- Stiffens a 6 mm deck plate from below, under one foot of an instrument mast.
- It lies fore and aft between two cross beams under the deck. Datum: the front beam's rear face. The rear beam begins at 195 mm.
- Two M6 screws come up through part and deck into the mast's foot, at 28 and 50 mm.
- The deck has a countersunk M6 hole at 184 mm. All holes lie on one line.
- A cable opening's rubber edge begins 11.4 mm to one side of that line.
- Load: 25 N·m fore and aft from the mast foot.
- Splashed and submerged in salt water.
- Quantity: 50 a year.

Alone, the thin deck would flex where the mast's foot levers on it. A bar clamped under the foot carries that moment aft to a point close to the rear beam, where the deck is well held.

I saw it from 20 mm square 6061 bar, 193 mm long, which leaves 1 mm at each beam for easy fitting. Half the width is 10 mm, so it clears the cable opening's edge. The two foot holes are 6.6 mm clearance, so their screws clamp mast, deck and bar together. The rear hole is threaded M6 for the deck's countersunk screw.

The weakest section is at a foot hole: 13.4 mm of width and 20 mm of height give 893 mm³, so 25 N·m makes 28 MPa. The bar needs only sawing, drilling in a jig, one thread and anodising.

CAD program (build123d, mm):

```python
"""Mast bearer. x runs aft, and the front beam's rear face, the brief's datum, is at x = 233. The holes lie on y = 0, and z = 0 is the bar's mid-height."""

from build123d import *

HANGS = (Align.CENTER, Align.CENTER, Align.MAX)
POWER_PORT = 15.88
CLEAR = {3: 3.4, 4: 4.5, 5: 5.5, 6: 6.6, 8: 9, 10: 11, POWER_PORT: 16}
DECK_BEAM_X = (-331, -70, 223, 438)
DECK_BEAM = 20
MAST_X = 283
MAST_CHEEK_T = 10
MAST_GAP = 45.2
MAST_FEET = (DECK_BEAM_X[2] - MAST_X, -22, 0)


def on_top(z, points):
    return [Location((x, y, z)) for x, y in points]


def drill(places, d, depth):
    with Locations(*places):
        Cylinder(d / 2, depth, align=HANGS, mode=Mode.SUBTRACT)


def outline(points, radius=0, plane=Plane.XY):
    """A sketch of a polygon with rounded corners."""
    clockwise = sum((b[0] - a[0]) * (b[1] + a[1]) for a, b in zip(points, [*points[1:], points[0]])) > 0
    with BuildSketch(plane) as sketch:
        Polygon(*(points[::-1] if clockwise else points), align=None)
        if radius:
            fillet(sketch.vertices(), radius)
    return sketch.sketch


def panel(x0, x1, y0, y1, radius=0, plane=Plane.XY):
    return outline([(x0, y0), (x1, y0), (x1, y1), (x0, y1)], radius, plane)


BEARER_X, BEARER_Y = (DECK_BEAM_X[2] + DECK_BEAM / 2 + 1, DECK_BEAM_X[3] - DECK_BEAM / 2 - 1), (MAST_GAP + MAST_CHEEK_T) / 2
BEARER_SCREWS = [(BEARER_X[1] - 10, s * BEARER_Y) for s in (-1, 1)]

with BuildPart() as bearer:
    extrude(panel(*BEARER_X, -DECK_BEAM / 2, DECK_BEAM / 2), amount=DECK_BEAM / 2, both=True)
    drill(on_top(DECK_BEAM / 2, [(MAST_X + x, 0) for x in MAST_FEET[1:]]), CLEAR[6], DECK_BEAM)
    drill(on_top(DECK_BEAM / 2, [(BEARER_SCREWS[0][0], 0)]), 6, DECK_BEAM)

result = bearer.part
```
